Design the foot of a compressed-air cabinet cooler. Heights are from its gasket face; the roof lies at −1.6 mm.

- Roof: 1.5 to 6 mm thick, hole 48 to 49 mm, 1-1/2 NPSM locknut 5 mm thick; gasket 62 x 54 x 2 mm.
- Air: 1/4 NPT, sideways at 22, 10.3 bar.
- Vortex body, from below: 27.92 mm across to 26.3, 25.92 to 38, then 22 with flats 19 apart, parallel to the port, to 46. O-rings of 1.5 mm cord at 15.5 and 31.5. It pulls up at 38 with 2.1 kN.
- Riser: bore 46.5, foot at 40.5, watertight.
- Shroud: 63 outside, bore 59.5, foot at 31.5, vents from 40.75; M4 screw at 36, opposite the port.

Cabinet air must rise round the body into the riser through 600 mm² or more. Keep it light: one fitter holds the cooler. 1,500 a year, hosed down.

Nearly every mating face is round and coaxial, so I turn the base from 6061 bar in two set-ups, then mill and drill it. Aluminium weighs a third of brass.

The bore is 28 mm at the 8 mm inlet and 26 above it, so the upper O-ring passes the inlet's edge untouched. Ramps of 20° squeeze the rings in. A keyhole 19.2 mm wide holds the flats, and its ledge takes the pull.

Two curved slots, 7 mm wide, give 645 mm² and leave solid metal for port and screw. The pressure wall between slots and bore is 1.25 mm: 1.03 x 14/1.25 = 12 MPa. The intake widens from 42 to 45 mm only under the slots, because the spigot's neck is just 44.8 mm.

A 53 mm land, 1.6 mm high, meets the roof and limits the gasket's squeeze to a fifth. The deck lies 0.25 mm below the vents and drains through them.

The part in CadQuery (millimetres):

```python
"""Base."""

import cadquery as cq
from math import cos, radians, sin, tan

OD = 63
BASE_H = 31.5
GASKET_T = 1.6
PORT_Z = 22
PORT_D = 13.7
EDGE = 0.3
LEAD_IN = 0.5
SLIP = 0.2
COVER_PLAY = 0.3
PRESS = 0.08
DRILL_POINT = tan(radians(31)) / 2  # the length of a 118 degree point, in diameters
SPIGOT_D = 47.6
SPIGOT_L = 16
SPIGOT_LEAD = 1.5
SPIGOT_NECK, SPIGOT_NECK_L = 44.8, 2  # a relief, so that the locknut clamps the thinnest roof
STOP_D = 53
INTAKE_D, INTAKE_TOP, GALLERY_D, GALLERY_H = 42, 12, 45, 6
BODY_D, UPPER_D, STEP_Z = 28, 26, 26.5  # the bore narrows so that the upper O-ring passes the inlet freely
RING_RAMP, MOUTH_D = tan(radians(20)), 29  # the O-rings' ways in
MOUTH_L, STEP_L = (MOUTH_D - BODY_D) / 2 / RING_RAMP, (BODY_D - UPPER_D) / 2 / RING_RAMP
KEY_Z, KEY_D, KEY_AF = 38, 22, 19  # the vortex body's flats take a spanner, and key it in the base
KEYHOLE_W, KEYHOLE_L, KEYHOLE_R = KEY_AF + SLIP, KEY_D + 1, 6
REGISTER_D, REGISTER_H = 59.5, 9  # its top drains through the vents
DECK_Z, SCREW_Z = BASE_H + REGISTER_H, BASE_H + REGISTER_H / 2
CURB_D, BASE_TOP = 46.5, 46  # the riser's seat
RELIEF_PCD, RELIEF_W, RELIEF_ARC, RELIEF_STARTS = 37.5, 7, 124, (-55, 111)  # two slots for the cabinet's air
PORT_THREAD, PORT_DEPTH, INLET_D = 12, 14, 8
PORT_DRILL, PORT_MOUTH_L = 11.1, 1
PORT_SMALL_D = 12.87  # the taper thread is drawn plain, at its small end
SCREW_D = 4
SCREW_DRILL = 3.3
SCREW_THREAD = 7.5
SCREW_DEPTH = 9


def arc_slot(pcd, width, arc, start, bottom, top):
    """The room of a curved slot on a pitch circle."""
    def polar(r, angle):
        return r * cos(radians(angle)), r * sin(radians(angle))

    inner, outer = (pcd - width) / 2, (pcd + width) / 2
    x, y = polar(pcd / 2, arc)
    dx, dy = polar(width / 2, arc + 90)
    return (
        cq.Workplane("XY", origin=(0, 0, bottom))
        .moveTo(inner, 0)
        .threePointArc(polar(inner, arc / 2), polar(inner, arc))
        .threePointArc((x + dx, y + dy), polar(outer, arc))
        .threePointArc(polar(outer, arc / 2), (outer, 0))
        .threePointArc((pcd / 2, -width / 2), (inner, 0))
        .close()
        .extrude(top - bottom)
        .rotate((0, 0, 0), (0, 0, 1), start)
    )


def blind_hole(body_d, z, steps, angle=0):
    """A stepped, drilled hole into a cylinder's side, by (diameter, depth); angle 0 is the port's side."""
    points, last = [(0, -1)], -1
    for d, depth in steps:
        points += [(d / 2, last), (d / 2, depth)]
        last = depth
    points.append((0, last + d * DRILL_POINT))
    return (
        cq.Workplane("XY", origin=(0, -body_d / 2, z))
        .polyline(points)
        .close()
        .revolve(360, (0, 0, 0), (0, 1, 0))
        .rotate((0, 0, 0), (0, 0, 1), angle)
    )


register_r = (REGISTER_D - COVER_PLAY) / 2
curb_r = (CURB_D + PRESS) / 2

profile = [
    # outside, from the spigot up
    (SPIGOT_D / 2 - SPIGOT_LEAD, -SPIGOT_L),
    (SPIGOT_D / 2, -SPIGOT_L + SPIGOT_LEAD),
    (SPIGOT_D / 2, -GASKET_T - SPIGOT_NECK_L),
    (SPIGOT_NECK / 2, -GASKET_T - SPIGOT_NECK_L),
    (SPIGOT_NECK / 2, -GASKET_T),
    (STOP_D / 2, -GASKET_T),
    (STOP_D / 2, 0),
    (OD / 2 - EDGE, 0),
    (OD / 2, EDGE),
    (OD / 2, BASE_H - EDGE),
    (OD / 2 - EDGE, BASE_H),
    (register_r, BASE_H),
    (register_r, DECK_Z - LEAD_IN),
    (register_r - LEAD_IN, DECK_Z),
    (curb_r, DECK_Z),
    (curb_r, BASE_TOP - EDGE),
    (curb_r - EDGE, BASE_TOP),
    (0, BASE_TOP),
    # bore, from the key down
    (0, KEY_Z),
    (UPPER_D / 2, KEY_Z),
    (UPPER_D / 2, STEP_Z + STEP_L),
    (BODY_D / 2, STEP_Z),
    (BODY_D / 2, INTAKE_TOP + MOUTH_L),
    (MOUTH_D / 2, INTAKE_TOP),
    (GALLERY_D / 2, INTAKE_TOP),
    (GALLERY_D / 2, INTAKE_TOP - GALLERY_H),
    (INTAKE_D / 2, INTAKE_TOP - GALLERY_H),
    (INTAKE_D / 2, -SPIGOT_L + EDGE),
    (INTAKE_D / 2 + EDGE, -SPIGOT_L),
]
base = cq.Workplane("XZ").polyline(profile).close().revolve(360, (0, 0, 0), (0, 1, 0))

keyhole = (
    cq.Workplane("XY", origin=(0, 0, KEY_Z))
    .rect(KEYHOLE_W, KEYHOLE_L)
    .extrude(BASE_TOP - KEY_Z)
    .edges("|Z")
    .fillet(KEYHOLE_R)
)
base = base.cut(keyhole)

for start in RELIEF_STARTS:
    base = base.cut(arc_slot(RELIEF_PCD, RELIEF_W, RELIEF_ARC, start, INTAKE_TOP, BASE_TOP))

port = blind_hole(OD, PORT_Z, [(PORT_D, PORT_MOUTH_L), (PORT_SMALL_D, PORT_THREAD), (PORT_DRILL, PORT_DEPTH)])
inlet = cq.Workplane("XZ", origin=(0, 0, PORT_Z)).circle(INLET_D / 2).extrude(OD / 2)
screw = blind_hole(REGISTER_D, SCREW_Z, [(SCREW_D, SCREW_THREAD), (SCREW_DRILL, SCREW_DEPTH)], 180)

result = base.cut(port).cut(inlet).cut(screw)
```
